Two filter cradles in a fume cabinet rise and sink by 7.9 mm, each led by four upright pins that move with it. Design the pin; with eight in a cabinet, we need 4,800 a year.

All depths are below the cradle's top face, in its raised position. The cradle is a 2 mm sheet with a 6.1 mm hole for each pin. The filter slides across its top, so nothing may stand above that face. The pin runs through two fixed flanges with 9 mm holes, at depths of 11 to 13 mm and 41 to 43 mm.

Drawing a filter out must not lift the cradle off its guides: allow it about 1 mm above the raised position. The cradle is lowered in from above, and the pins are secured afterwards from below. A fixed collar edge lies at a depth of 58 mm, and the pins must clear it when the cradle is down. Sideways, one pin may take 40 N.

The length is boxed in. When the cradle sinks by 7.9 mm, the collar is only 58 - 7.9 = 50.1 mm below its top. The pin ends at 49 mm, which leaves 1.1 mm.

It is turned from 8 mm S235 bar and zinc plated with the cradle. In 9 mm holes it has 1 mm of play, so four welded pins can run together without binding. Strength is no issue: 40 N at the lower flange bends the spigot with 1,600 / 21 = 76 MPa.

At the top a 6 mm spigot enters the cradle up to a shoulder, which sets the pin square. It stops 0.5 mm below the top face, and the plug weld fills that space without standing in the filter's way.

A groove at 44 mm takes a 6 mm E-clip. The clip is 12 mm across, so it can't pass the 9 mm hole, and it sits 1 mm under the lower flange when the cradle is up. A 1 mm chamfer helps the pin into its holes.

The model, in OpenSCAD:

```openscad
// Guide pin.

$fn = 96;

WALL = 2;  // thickness of the cradle's sheet
CLIP_GROOVE = 0.75;
CAM_R = 21;
THROW = 4;
PAST_CENTRE = 8;
LIFT = 2 * THROW * cos(PAST_CENTRE);
SHAFT_Z = -WALL - CAM_R - LIFT / 2;
BEAM_H = 32;
GUIDE_PIN_D = 8;
GUIDE_PIN_L = 49;
GUIDE_PIN_SPIGOT = 6;
PLUG_WELD = 0.5;
CLIP_Z = SHAFT_Z - BEAM_H / 2 - CLIP_GROOVE - 1;
CLIP_D = 6;
eps = 0.01;

module ring(bore, outside, t) {
    difference() {
        cylinder(d = outside, h = t);
        translate([0, 0, -eps])
            cylinder(d = bore, h = t + 2 * eps);
    }
}

r = GUIDE_PIN_D / 2;
spigot = GUIDE_PIN_SPIGOT / 2;
end = -GUIDE_PIN_L;

difference() {
    rotate_extrude()
        polygon([
            [0, end], [r - 1, end], [r, end + 1], [r, -WALL],
            [spigot, -WALL], [spigot, -PLUG_WELD], [0, -PLUG_WELD]
        ]);
    translate([0, 0, CLIP_Z])
        ring(CLIP_D, 2 * GUIDE_PIN_D, CLIP_GROOVE);
}
```
